- Thumb button under a push puppet. It keeps four runs of string taut, and slackens them when pressed.
- Datum: centre of the thumb face, z upward.
- It moves in a 36 mm bore whose flat roof is at z 21.5 at rest. After 10 mm of travel it must stop hard on that roof without pinching a string.
- Pressed off centre, it must tilt 20 degrees any way and not jam.
- Spring: 18 mm outside, lower end at z 5, reaching into a 19 mm recess in the roof.
- Strings: two 0.5 mm loops, one at each end of the toy. Their runs leave through roof holes at x ±12, y ±10.5. Each loop is tied under the button, with a knot 1.6 mm thick that the thumb shouldn't feel.
- Thumb load up to 100 N; string pull about 1.2 N a run.
- The wood around it swells and shrinks with damp.
- Yearly need: 30,000.

Tilting without jamming decides the outline. The skirt is a slice of a 35 mm ball, 10.5 mm high, so it keeps its 0.5 mm of play a side at any tilt. A plain cylinder of that size would jam at about 7 degrees.

A 23 mm cup stands 1 mm above the skirt, 11.5 mm from the thumb face. Its rim meets the roof after 10 mm, inside the ring of strings, while the skirt stays 1 mm short of it and, in a straight press, pinches none of them. The cup is bored to 19 mm and leaves a 5 mm floor for the spring.

The string holes are at x ±10.5, y ±9.5. Straight under the roof holes they would leave no wood at the skirt's upper edge. Two grooves, 2 mm wide and 2.5 mm deep, join them in pairs and sink string and knot below the thumb.

It is turned from beech, then milled and drilled for the strings, tumbled and left unpainted.

The part in FreeCAD (millimetres):

```python
"""Button."""

import math

import FreeCAD as App
import Part
from FreeCAD import Vector

CAVITY_DEPTH = 24
SEAT_D = 19
HOLE_D = 1.5
BUTTON_D, SKIRT_H = 35, 10.5  # its rim is a slice of a ball, which tilts in the bore and can't wedge
BUTTON_Z = 2.5  # a fixture holds it at this depth while the strings are tied under it
STROKE = 10
CUP_D, CUP_FLOOR = 23, 5  # holds the spring; its rim meets the roof at full stroke and leaves the strings free
ANCHOR_X, ANCHOR_Y = 10.5, 9.5  # where the strings pass the button
GROOVE_W, GROOVE_DEPTH = 2, 2.5  # two across the thumb face, which sink the strings and their knots
BUTTON_H = CAVITY_DEPTH - STROKE - BUTTON_Z

face_angle = math.degrees(math.asin(SKIRT_H / BUTTON_D))

skirt = Part.makeSphere(
    BUTTON_D / 2, Vector(0, 0, SKIRT_H / 2), Vector(0, 0, 1), -face_angle, face_angle, 360
)
cup = Part.makeCylinder(CUP_D / 2, BUTTON_H)
seat = Part.makeCylinder(SEAT_D / 2, BUTTON_H - CUP_FLOOR, Vector(0, 0, CUP_FLOOR))

grooves = []
for x in (-ANCHOR_X, ANCHOR_X):
    left, right = x - GROOVE_W / 2, x + GROOVE_W / 2
    a = Vector(left, -ANCHOR_Y, 0)
    b = Vector(right, -ANCHOR_Y, 0)
    c = Vector(right, ANCHOR_Y, 0)
    d = Vector(left, ANCHOR_Y, 0)
    outline = Part.Wire([
        Part.Arc(a, Vector(x, -ANCHOR_Y - GROOVE_W / 2, 0), b).toShape(),
        Part.LineSegment(b, c).toShape(),
        Part.Arc(c, Vector(x, ANCHOR_Y + GROOVE_W / 2, 0), d).toShape(),
        Part.LineSegment(d, a).toShape(),
    ])
    grooves.append(Part.Face(outline).extrude(Vector(0, 0, GROOVE_DEPTH)))

string_holes = [
    Part.makeCylinder(HOLE_D / 2, BUTTON_H, Vector(x, y, 0))
    for x in (-ANCHOR_X, ANCHOR_X)
    for y in (-ANCHOR_Y, ANCHOR_Y)
]

result = skirt.fuse(cup).removeSplitter().cut(seat)
for tool in grooves + string_holes:
    result = result.cut(tool)
result = result.removeSplitter()
Part.show(result)
```
